Please design the wall that holds two decks of a small classroom crane 18 mm apart, one wall on each side. Take the wall's centre as datum.

Both decks are 3 mm thick. Each has two slots for this wall, 3.25 mm wide, centred 15.25 mm either side of the datum. The slots are 15.4 mm long in the lower deck and 15.45 mm in the upper.

The lower deck lies flat on the desk, so nothing may stand out beneath it. Above the upper deck there is free room. Pupils press the base together by hand, without glue or tools, and it must then stay together. When someone blocks the boom, each upper slot pulls on the wall with up to about 2 N. Use is indoors, with a few drips of water. We need 20,000 a year.

The two decks need different joints. Above there is room for a barb to pass through, while below the joint must end inside the deck.

The wall is laser-cut from 3 mm plywood, 59 x 18 mm. Its upper tabs are 6 mm long, with a slit finger at each end. A 0.3 mm barb springs out behind the deck. Slits 7 mm deep and a 1.7 mm root make the finger slender: about 6 N bends it in, at 6 × 10 / 1.45 = 41 MPa.

The lower tabs are 2.8 mm long, 0.2 mm short of the desk. They are 15.5 mm wide in 15.4 mm slots and grip by the spring of their own slit fingers. Those slits are 5 mm deep, which leaves a solid band of 6 mm between the upper and lower ones.

CAD program (CadQuery, mm):

```python
"""Side spacer: X runs along the wall and Y points up. The origin is the middle of one face, PLY / 2 off the wall's centre."""

import math

import cadquery as cq

PLY = 3  # set to the measured thickness of each batch: the tabs' lengths and the barbs' height follow it
GRIP = 0.05  # a push fit: an upper slot is shorter by this than its tab is wide
TAB_WIDTH = 15.5
FINGER = 3.1
TAB_LENGTH = 2 * PLY
SNAP_SLIT_DEPTH = 7
STEM_ROOT, STEM_NECK = 1.7, 1.3
SLIT, SLIT_MOUTH = 0.6, 1.2  # wider than one pass of the beam, to give the finger room
BARB = 0.3
UNDERCUT = 0.15  # under a barb, so that the round left by the beam takes nothing off its ledge
BARB_PLAY = 0.25  # between its ledge and the deck
BARB_NOSE = 0.6  # the tip stands back by this, to find the slot
PLUG_LENGTH = PLY - 0.2
PLUG_NOSE = 0.3
PLUG_SLIT, PLUG_SLIT_DEPTH = 0.4, 5  # leaves a band of 6 between the slits of a spacer
DECK_GAP = 18
SIDE_SPACER_LENGTH = 59
SIDE_TAB_PITCH = 30.5


def snap_tab(width):
    """A barbed tab that rises from the X axis."""
    half, ledge = width / 2, PLY + BARB_PLAY
    crest = half - GRIP / 2 + BARB
    tip = half - BARB_NOSE
    # the barb's arc leaves the ledge upright
    run, rise = crest - tip, TAB_LENGTH - ledge
    radius = (run**2 + rise**2) / (2 * run)
    angle = math.atan2(run, rise)
    middle = (crest - radius * (1 - math.cos(angle)), ledge + radius * math.sin(angle))
    return (
        cq.Workplane("XY")
        .moveTo(tip, TAB_LENGTH)
        .lineTo(0, TAB_LENGTH)
        .lineTo(0, 0)
        .lineTo(half, 0)
        .lineTo(half - UNDERCUT, ledge)
        .lineTo(crest, ledge)
        .threePointArc(middle, (tip, TAB_LENGTH))
        .close()
        .extrude(PLY)
        .mirror("YZ", union=True)
    )


def snap_slits(width):
    """The four slits that free a snap tab's fingers; the inner ones step round the heads inside the deck."""
    half = width / 2
    root, neck, head = half - STEM_ROOT, half - STEM_NECK, half - FINGER
    return (
        cq.Workplane("XY")
        .polyline([(root - SLIT, -SNAP_SLIT_DEPTH), (root, -SNAP_SLIT_DEPTH), (neck, PLY / 2), (head, PLY), (head, TAB_LENGTH),
                   (head - SLIT_MOUTH, TAB_LENGTH), (head - SLIT_MOUTH, PLY - SLIT), (neck - SLIT_MOUTH, PLY / 2 - SLIT)])
        .close()
        .moveTo(half, -SNAP_SLIT_DEPTH)
        .rect(SLIT, SNAP_SLIT_DEPTH, centered=False)
        .extrude(PLY)
        .mirror("YZ", union=True)
    )


def plug_tab():
    """A plain tab that hangs from the X axis."""
    half = TAB_WIDTH / 2
    return (
        cq.Workplane("XY")
        .polyline([(0, 0), (0, -PLUG_LENGTH), (half - PLUG_NOSE, -PLUG_LENGTH), (half, -PLUG_LENGTH + 3 * PLUG_NOSE), (half, 0)])
        .close()
        .extrude(PLY)
        .mirror("YZ", union=True)
    )


def plug_slits():
    """The four slits that free a plug tab's fingers."""
    return (
        cq.Workplane("XY")
        .moveTo(TAB_WIDTH / 2 - FINGER - PLUG_SLIT, -PLUG_LENGTH)
        .rect(PLUG_SLIT, PLUG_SLIT_DEPTH + PLUG_LENGTH, centered=False)
        .moveTo(TAB_WIDTH / 2, 0)
        .rect(PLUG_SLIT, PLUG_SLIT_DEPTH, centered=False)
        .extrude(PLY)
        .mirror("YZ", union=True)
    )


length = SIDE_SPACER_LENGTH
tabs_at = (-SIDE_TAB_PITCH / 2, SIDE_TAB_PITCH / 2)

edges = ((DECK_GAP / 2, snap_tab(TAB_WIDTH), snap_slits(TAB_WIDTH)), (-DECK_GAP / 2, plug_tab(), plug_slits()))
wall = cq.Workplane("XY").rect(length, DECK_GAP).extrude(PLY)
for y, tab, slits in edges:
    for x in tabs_at:
        wall = wall.union(tab.translate((x, y, 0))).cut(slits.translate((x, y, 0)))

result = wall
```
